- Carries one rear wheel's stub axle and drum brake on the frame of a 735 kg ride-on sweeper.
- Datum: the axle's centre line, on the outer face of the frame's 5 mm side plate.
- The stub axle, 35 mm thick, passes through. The wheel's middle plane is 90 mm outboard; the brake needs at least 70 mm of that.
- The brake is held by three M8 screws on a 33 mm radius, one straight above the axle and the others at 120°.
- The floor plate's underside is 292 mm above the axle.
- An 8 mm knee to the sill meets the outer face on the vertical centre line, from 155 mm above the axle up to the floor.
- Loads: 4,600 N upwards at the wheel, with 1,150 N sideways at the floor, 150 mm below the axle.
- Wet yards. 400 a year.

The wheel stands outboard, so the post is bent out of its plane, and thickness counts most. I take a 15 mm plate, 90 mm wide, which leaves 75 mm for the brake. The worst section is at the knee's foot: 4,600 N × 82.5 mm plus 1,150 N × 305 mm is 730 N m. Over 90 × 15²/6 = 3,375 mm³ that makes 216 MPa. S355 keeps a factor of 1.6, without counting the side plate; S235 would be near its yield.

The plate runs up to the floor, and is welded to the side plate and along the knee. It ends 55 mm below the axle with 35 mm corners.

The laser cuts the 35.3 mm axle hole and the three 9 mm brake holes in one setting, so the screws meet the brake's threads. They don't centre the brake, as M8 screws have 0.5 mm of play all round in these holes; its bore does that, on the axle's 40 mm shoulder outboard of the post. Powder coat after welding keeps out the wet.

CAD program (FreeCAD, mm):

```python
"""Axle post. The axle's centre line is at x = 0, z = 150: z = 0 is the ground. The side plate's outer face is at y = 0, and y points outboard."""

from math import cos, radians, sin

import FreeCAD as App
import Part
from FreeCAD import Vector

UNDER = 442
TYRE = 300
AXLE = TYRE / 2
CLEAR = {3: 3.4, 4: 4.5, 5: 5.5, 6: 6.6, 8: 9, 10: 11}  # clearance holes, ISO 273
Y = Vector(0, 1, 0)


def polar(r, degrees, centre=(0, 0)):
    return centre[0] + r * cos(radians(degrees)), centre[1] + r * sin(radians(degrees))


def ring_of(n, r, start=0, centre=(0, 0)):
    return [polar(r, start + 360 * k / n, centre) for k in range(n)]


BRAKE_BOLTS = ring_of(3, 33, 90)


def axle_holes(start, end):
    axle = Part.makeCylinder(35.3 / 2, end - start, Vector(0, start, AXLE), Y)
    bolts = [Part.makeCylinder(CLEAR[8] / 2, end - start, Vector(u, start, AXLE + v), Y) for u, v in BRAKE_BOLTS]
    return [axle] + bolts


POST_T, POST_HALF = 15, 45

bottom = AXLE - 55
post = Part.makeBox(2 * POST_HALF, POST_T, UNDER - bottom, Vector(-POST_HALF, 0, bottom))
corners = [e for e in post.Edges if abs(e.CenterOfMass.z - bottom) < 0.01 and abs(e.Length - POST_T) < 0.01]
post = post.makeFillet(35, corners)
post = post.cut(axle_holes(0, POST_T))

result = post
Part.show(result)
```
